Once a week somebody takes this lid off a vacuum pump by hand to blow out its air filter. Datum: the lid's joint face, centre of the opening; x along, y up, z outward.

- Housing rim: 264 × 174 mm outside, wall 5 mm, with a glued rubber gasket and 20 mm posts at the four screws.
- Hand knobs with M8 bolts at (±98, 65) and (±98, −38). The bolts reach 42.5 mm below the knob's face, into threads 20 mm deep.
- Cartridge: axis at (0, −7), 130 mm outside, 88 mm bore, 110 mm long, with soft ends. It stands on a floor at z = −87; the lid must centre and squeeze its outer end.
- Load: 80 kPa of vacuum inside.
- 2,000 a year, in view of the customer.

A shallow lid with an even wall is a plain pressure die casting. I use A380, mill only the joint face and powder-coat the rest.

The height of 26 mm follows from the bolts and the cartridge. The bolts enter their threads by 16.5 mm. Under a 5 mm roof the cartridge gets 108 mm, so its soft ends are squeezed by 2 mm. A tapered ring inside, 87 mm across at its root, enters the 88 mm bore and centres the cartridge as the lid goes on.

Eleven shallow grooves line the outside. They leave 4 mm of roof, which under 80 kPa, as a simply supported plate 254 × 164 mm, sees about 0.5 × 0.08 × 164² / 4² = 67 MPa. A380 yields at more than twice that.

The bolt holes are cast, 8.6 mm at the outside and wider inward with the draft, so they need no drilling.

The part in CadQuery (millimetres):

```python
"""Filter cover."""

from math import radians, tan
import cadquery as cq

CLEAR = {5: 5.5, 6: 6.6, 8: 9}
DRAFT, CAST_WALL = 1, 5
SKIM = 0.6
BAND_Z = 205
BAND_H = 174
RIB_PITCH = 15
BODY_L = 264
SUCTION_Z = 198
COVER_H = 26
COVER_T = 5
KNOBS = [(side * 98, y) for side in (-1, 1) for y in (65, -38)]
CARTRIDGE_BORE = 88
CONE_H = 9


def slope(length, angle=DRAFT):
    return length * tan(radians(angle))


def filter_room():
    """The room's outline, with round bosses and the ribs that tie them to the walls."""
    bosses = [cq.Location((x, y, 0), (0, 0, 1), 180 * (x < 0)) for x, y in KNOBS]
    ribs = [place * cq.Location((20, 0, 0)) for place in bosses]
    return (
        cq.Sketch()
        .rect(BODY_L - 2 * CAST_WALL, BAND_H - 2 * CAST_WALL)
        .push(bosses)
        .circle(10, mode="s")
        .push(ribs)
        .rect(40, 4, mode="s")
        .reset()
        .vertices()
        .fillet(4)
        .reset()
    )


def lid():
    roof = COVER_H - COVER_T
    base = cq.Workplane("XY", origin=(0, 0, -SKIM))
    outline = cq.Sketch().rect(BODY_L, BAND_H).vertices().fillet(4).reset()
    block = (
        base.placeSketch(outline)
        .extrude(COVER_H + SKIM, taper=DRAFT)
        .faces(">Z")
        .edges()
        .fillet(3)
    )
    room = (
        base.placeSketch(filter_room())
        .extrude(roof + SKIM, taper=1.5)
        .faces(">Z")
        .edges()
        .fillet(1.5)
    )
    return block.cut(room)


def cover_cone():
    r, roof = CARTRIDGE_BORE / 2 - 0.5, COVER_H - COVER_T
    return (
        cq.Workplane("XZ", origin=(0, SUCTION_Z - BAND_Z, 0))
        .polyline([(r - 5.5, roof), (r, roof), (r - 3, roof - CONE_H), (r - 5, roof - CONE_H)])
        .close()
        .revolve(360, (0, 0, 0), (0, 1, 0))
    )


def filter_cover_casting():
    groove = (
        cq.Workplane("YZ", origin=(0, 0, COVER_H))
        .polyline([(-1.2, 0), (-0.4, -1), (0.4, -1), (1.2, 0)])
        .close()
        .extrude(BODY_L, both=True)
    )
    spot = (
        cq.Workplane("XY", origin=(0, -RIB_PITCH / 2, COVER_H - 0.6))
        .circle(5 / 2)
        .extrude(0.6, taper=-30)
    )
    knob_holes = (
        cq.Workplane("XY", origin=(0, 0, -SKIM))
        .pushPoints(KNOBS)
        .circle((CLEAR[8] - 0.4) / 2 + slope(COVER_H + SKIM))
        .extrude(COVER_H + SKIM, taper=DRAFT)
    )

    cover = lid().union(cover_cone())
    for i in range(-5, 6):
        cover = cover.cut(groove.translate((0, i * RIB_PITCH, 0)))
    return cover.cut(spot).cut(knob_holes)


skim = cq.Workplane("XY", origin=(0, 0, -2 * SKIM)).box(
    2 * BODY_L, 2 * BAND_H, 2 * SKIM, centered=(True, True, False)
)

result = filter_cover_casting().cut(skim)
```
